A seated trainer for arms and legs stands on two cross members, and this is the one nearest the user; 300 are needed a year. Measured from its middle, a beam 80 wide and 40 high meets it square from behind at mid-height and ends in a round cope of 63.5 diameter. Two bought levelling feet with 36 mm pads stand under it, one on each side, in M8 rivet nuts that need 11 mm holes. It must pass between wheelchair castors 400 apart, closing plugs of 4 mm at each end included. When a user stands up on one pedal, one levelling foot carries about 700 N. The floor is wet-mopped.

The beam's cope settles the outside: round tube of 63.5. I take S235 with a 2 mm wall, since it welds to the beam and is sawn to length without tooling. With the levelling feet 99 from the middle, 700 N acts 59 beyond the beam's edge: 41 N m on a section of about 5,760 mm³, or 7 MPa. Strength therefore decides nothing here.

The length is 252, so the foot is 260 over its plugs and passes the castors with 70 to spare on each side. At 99 the pads' outer edges come to 117, just inside the tube's ends at 126, which gives nearly the widest stance that this length allows. Each 11 mm hole goes through the lower wall only. The ends stay plain and open for the plugs. Powder coating after welding keeps mop water off the steel.

The model, in build123d:

```python
"""Front foot. The origin is its middle; Z runs along the tube, Y points up and X toward the beam."""

from build123d import *

FOOT_D = 63.5
TUBE_WALL = 2
FRONT_L = 252
FRONT_FEET = 99
RIVET_NUT_D = 11
length = FRONT_L
feet = FRONT_FEET
forks = 0

with BuildPart() as tube:
    with BuildSketch():
        Circle(FOOT_D / 2)
        Circle(FOOT_D / 2 - TUBE_WALL, mode=Mode.SUBTRACT)
    extrude(amount=length / 2, both=True)
    with BuildSketch(Plane.XZ):  # for the rivet nuts of the levelling feet
        with Locations((0, -feet), (0, feet)):
            Circle(RIVET_NUT_D / 2)
    extrude(amount=FOOT_D, mode=Mode.SUBTRACT)
    if forks:  # 0 on this foot, so nothing is cut here
        with BuildSketch(Plane.YZ):
            with Locations((0, -forks), (0, forks)):
                Circle(RIVET_NUT_D / 2)
        extrude(amount=FOOT_D, mode=Mode.SUBTRACT)

result = tube.part
```
